Wanted: the last segment of a robot finger, four per hand, 1,200 a year.

Datum: its pivot, with z along the finger and y toward the palm. It turns on a clamped sleeve 3.96 mm in diameter and 2.15 mm long, lying flat beside the middle segment, and folds through 54°. A link pushes it closed at y -6, z -6. The link turns on a sleeve that an M2 screw clamps to the segment's outer face, and there is no room for a nut behind.

The end should reach about 22 mm from the pivot and lean slightly toward the palm. It takes a bought round rubber cap, bore 5 mm, 11 mm long, 0.6 mm wall, which is glued on.

Loads at stall: 7 N at the end in the finger's plane, and 10 N sideways when the thumb presses on its flat.

The 2.15 mm sleeve suits a 2 mm plate with 0.15 mm of play, so the tip is a flat laser-cut blank of 5052. Pivot and thread are finished in one jig: the pivot reamed to 4 mm, the tail tapped M2. Two millimetres gives five turns of thread, so no nut is needed.

The side load is the hard one, as it bends the plate across its thin direction. At the pivot, 8.5 mm wide less the hole, 10 N at 20 mm gives 200 / 3.0 mm³ = 67 MPa, about a third of yield. In the finger's own plane the plate is far stronger.

The blade runs 11 mm up from the pivot and 1 mm to the back, then leans 14° from z toward the palm. Its end tapers from 8.5 to 5.5 mm wide. The cap slips over the narrow end and is stretched by the wider part. This taper, 10° a side, urges the stretched cap back off the end, so glue holds it.

The model, in FreeCAD:

```python
"""Finger tip."""

import math
import FreeCAD as App
import Part
from FreeCAD import Vector

T = 2
M2 = 2
TIP_CROOK = (-1, 11)
TIP_END = (8.5, 14)
TIP_R = 2.75
TIP_HEEL = (8.5, -135)
PIVOT_D = 4
EYE_R = 3
JOINT_R = 4.25


def polar(radius, angle):
    return Vector(0, radius * math.sin(math.radians(angle)), radius * math.cos(math.radians(angle)))


def bearing_of(v):
    return math.degrees(math.atan2(v.y, v.z))


def arm_sketch(a, ra, b, rb):
    """Two round ends and their common tangents."""
    along, spread = bearing_of(b - a), math.degrees(math.acos((ra - rb) / (b - a).Length))
    a1, a2, b1, b2 = (c + polar(r, along + s * spread) for c, r in ((a, ra), (b, rb)) for s in (1, -1))
    edges = [
        Part.LineSegment(a1, b1).toShape(),
        Part.Arc(b1, b + polar(rb, along), b2).toShape(),
        Part.LineSegment(b2, a2).toShape(),
        Part.Arc(a2, a - polar(ra, along), a1).toShape(),
    ]
    return Part.Face(Part.Wire(edges))


def end_sketch():
    """The tapered end of every digit, which takes the cap."""
    return arm_sketch(Vector(0, 0, 0), JOINT_R, Vector(0, 0, TIP_END[0]), TIP_R)


origin = Vector(0, 0, 0)
x_axis = Vector(1, 0, 0)
heel = polar(*TIP_HEEL)
crook = Vector(0, *TIP_CROOK)
back = Vector(-T / 2, 0, 0)

tail = arm_sketch(origin, JOINT_R, heel, EYE_R)
arm = arm_sketch(origin, JOINT_R, crook, JOINT_R)
end = end_sketch().rotated(origin, x_axis, -TIP_END[1]).translated(crook)

tail, arm, end = (face.translated(back).extrude(Vector(T, 0, 0)) for face in (tail, arm, end))
tip = tail.fuse(arm).fuse(end).removeSplitter()

tip = tip.cut(Part.makeCylinder(M2 / 2, 2 * T, heel + 2 * back, x_axis))
tip = tip.cut(Part.makeCylinder(PIVOT_D / 2, 2 * T, 2 * back, x_axis))

result = tip
Part.show(result)
```
